We need the removable rear end of a motor; it supports the shaft's rear bearing and comes off to reach the connectors. Datum: the housing's rear joint face and the motor's axis. Angles count anticlockwise from the right, seen from behind with the cable outlet on top.

- Housing: a cross, 102.7 mm over its four lobes, each 63.7 mm wide; bore 91 mm, 4.5 mm deep, sealed by an 88 x 1.5 O-ring. M3 holes at radius 50.4, at 68° and every 90°.
- Bearing: 6201 (32 x 10 mm), from 12 to 2 mm ahead of the joint. It must slide, pressed forward by a wave washer of 29.6 x 24.7 mm that works at 1.5 mm height.
- If the shaft is struck, the bearing may move back 0.5 mm and no more.
- A connector near radius 30, 150°, ends 0.3 mm ahead of the joint. Circuit boards round the bearing leave an opening 39 mm wide.
- A magnet ring, 38 mm across, turns with the shaft round the front of the bearing. It ends 10 mm ahead of the joint, and the cover must stay behind it.

Belt load on the bearing: 172 N. Behind the joint there is room for 5 mm. The motor is hosed down. Yearly need: 10,000.

The bearing has to run true with the housing, so its seat and the spigot are turned in one clamping. A thin cover gives the jaws nothing to hold. The A380 die casting therefore carries a 5 mm high ring on its back, which is faced off last.

The spigot is 90.96 mm, with an 88.6 mm groove that squeezes the O-ring by 20%. The seat is 32.02 mm, an easy fit that lets the bearing slide. Behind it a 30 mm pocket holds the washer. The pocket's edge forms a ledge 0.5 mm behind the bearing, and that stops the shaft after a blow.

The plate is 2.5 mm thick, enough to sink the M3 heads flush. Four ribs, 2.5 mm high, join the hub to the spigot. They start at 15°, so none passes over the connector at 150°.

CAD program (CadQuery, mm):

```python
"""Rear cover. Carries the rear bearing, and comes off for the sensor board and the leads.

z runs rearward along the motor's axis from its front mounting face, so the joint with the housing lies at z = 70.
y is up, and angles count from +x toward +y.
"""

import math
import cadquery as cq

FRAME = 104
FLANGE_T = 10
STOCK = 0.5  # left on the castings for turning
EDGE, SMALL_EDGE = 0.5, 0.3  # lead-in chamfers and broken edges
ROOT_R = 0.6  # at the feet of ribs and bosses
SEAL_GROOVE_W = 2
RIB_T = 2.5
REAR_BEARING = (12, 32, 10, 18.4, 6)
REAR_BEARING_Z = 58
WAVE_ID = 24.7
WAVE_POCKET_D = 30
WAVE_HIGH = 1.5  # fitted
WAVE_Z = REAR_BEARING_Z + REAR_BEARING[2]
REAR_STOP_Z = WAVE_Z + 0.5  # a ledge round the washer stops the rotor after a blow on the shaft
REAR_SEAT_END = WAVE_Z + WAVE_HIGH
LENGTH = 72.5
HOUSING_END = 70  # the joint with the rear cover
LOBE_W = 65
LOBE_R = 7
NOTCH_R = 10  # room for the mounting bolts
BODY_DRAFT = 0.6
COVER_INSET, REAR_EDGE_R, COVER_RIB_H = 0.3, 0.5, 2.5
COVER_RIB_START = 15  # clear of the plugs
REAR_SPIGOT_D, REAR_SPIGOT_BORE, REAR_SPIGOT_END = 90.96, 84.6, 66
REAR_GROOVE_D = 88.6
REAR_SEAL_Z = 68
REAR_HUB_D, REAR_HUB_Z = 37, 61
COVER_SCREW_R, COVER_SCREW_ANGLES = 50.4, (68, 158, 248, 338)
COVER_HOLE = 3.4
COVER_SINK = 6.72


def tan(degrees):
    return math.tan(math.radians(degrees))


def body_top(z):
    return FRAME / 2 - (z - FLANGE_T) * tan(BODY_DRAFT)


def polar(r, degrees):
    return r * math.cos(math.radians(degrees)), r * math.sin(math.radians(degrees))


def level(z):
    return cq.Workplane("XY", origin=(0, 0, z))


def turned(points):
    """A section of (radius, z) points, revolved about the motor's axis."""
    return cq.Workplane("XZ").polyline(points).close().revolve(360, (0, 0, 0), (0, 1, 0))


def seal_groove(d, z):
    """An O-ring's groove in a spigot."""
    a, b = z - SEAL_GROOVE_W / 2, z + SEAL_GROOVE_W / 2
    return turned([(d / 2, a), (FRAME, a), (FRAME, b), (d / 2, b)])


def housing_outline(z, inset=0):
    """The body's section: a square with a rounded notch behind each mounting hole."""
    grow = body_top(z) - FRAME / 2 - inset
    side, notch = FRAME + 2 * grow, FRAME - LOBE_W - 2 * grow
    reach = LOBE_W / 2 + grow + 0.1  # just past the notches' inner corners
    return (
        cq.Sketch()
        .rect(side, side)
        .rarray(FRAME, FRAME, 2, 2)
        .rect(notch, notch, mode="s")
        .reset()
        .vertices(">X or <X or >Y or <Y")
        .fillet(LOBE_R + grow)
        .reset()
        .vertices(cq.selectors.BoxSelector((-reach, -reach, -1), (reach, reach, 1)))
        .fillet(NOTCH_R - grow)
        .reset()
    )


def rear_cover_casting():
    """The rear cover as it leaves the die."""
    face, tip, inside, spigot = HOUSING_END - STOCK, REAR_SPIGOT_END - STOCK, REAR_SPIGOT_BORE / 2, REAR_SPIGOT_D / 2 + STOCK
    hub, seat, pocket = REAR_HUB_D / 2, REAR_BEARING[1] / 2 - STOCK, WAVE_POCKET_D / 2 - STOCK
    stop, ledge, well = REAR_STOP_Z - 0.4, REAR_SEAT_END - 0.4, REAR_SEAT_END + 0.3
    section = [
        (0, well), (WAVE_ID / 2 - 1, well), (WAVE_ID / 2 - 0.5, ledge), (pocket - 0.3, ledge), (seat - 0.2, stop - 0.6), (seat + 0.2, REAR_HUB_Z), (hub, REAR_HUB_Z),
        (hub + 0.5, HOUSING_END), (inside - 0.35, HOUSING_END), (inside, tip), (spigot - 0.2, tip), (spigot, face), (spigot, LENGTH - 1), (0, LENGTH - 1),
    ]

    def at_rib_foot(edge):
        c = edge.Center()
        turn = math.degrees(math.atan2(c.y, c.x)) - COVER_RIB_START
        beside_rib = abs((turn + 45) % 90 - 45) < 5 and hub < math.hypot(c.x, c.y) < inside
        rib_crest = edge.Length() > 2 * RIB_T and c.z < HOUSING_END - COVER_RIB_H + 0.1
        return beside_rib and not rib_crest

    plate = level(face).placeSketch(housing_outline(face, COVER_INSET)).extrude(LENGTH - face, taper=3)
    plate = plate.faces(">Z").edges().fillet(REAR_EDGE_R)
    plate = plate.cut(level(face).circle(spigot).extrude(LENGTH - 1 - face))
    core = turned(section).edges().filter(lambda e: abs(e.Center().z - HOUSING_END) < 0.01).fillet(1)

    rib_l, rib_h = inside - hub + 2, COVER_RIB_H + 0.5
    draft = 2 * rib_h * tan(5)
    rib = level(0).rect(rib_l, RIB_T).workplane(offset=-rib_h).rect(rib_l - draft, RIB_T - draft).loft()
    ribs = (
        level(HOUSING_END + 0.5)
        .polarArray((hub + inside) / 2, COVER_RIB_START, 360, 4)
        .eachpoint(rib.val(), useLocalCoordinates=True)
    )
    return plate.union(core).union(ribs).edges().filter(at_rib_foot).fillet(ROOT_R)


def rear_spigot_cut():
    """The turned path over the rear cover's spigot, as (radius, z)."""
    r = REAR_SPIGOT_D / 2
    return [(r - SMALL_EDGE, REAR_SPIGOT_END), (r, REAR_SPIGOT_END + SMALL_EDGE), (r, HOUSING_END)]


def rear_seat_cut():
    """The bored path over the rear bearing's seat, an easy H7 fit, its stop and the washer's pocket, as (radius, z)."""
    seat, pocket = REAR_BEARING[1] / 2 + 0.01, WAVE_POCKET_D / 2
    return [(seat + EDGE, REAR_HUB_Z), (seat, REAR_HUB_Z + EDGE), (seat, REAR_STOP_Z), (pocket, REAR_STOP_Z), (pocket, REAR_SEAT_END), (WAVE_ID / 2 - 1.2, REAR_SEAT_END)]


inside = REAR_SPIGOT_BORE / 2 - 1
cover = (
    rear_cover_casting()
    .cut(turned([(inside, REAR_SPIGOT_END), *rear_spigot_cut(), (FRAME, HOUSING_END), (FRAME, REAR_HUB_Z), (inside, REAR_HUB_Z)]))
    .cut(seal_groove(REAR_GROOVE_D, REAR_SEAL_Z))
    .cut(turned([(0, REAR_HUB_Z), *rear_seat_cut(), (0, REAR_SEAT_END)]))
    .copyWorkplane(level(LENGTH))
    .pushPoints([polar(COVER_SCREW_R, a) for a in COVER_SCREW_ANGLES])
    .cskHole(COVER_HOLE, COVER_SINK, 90)
)

result = cover
```
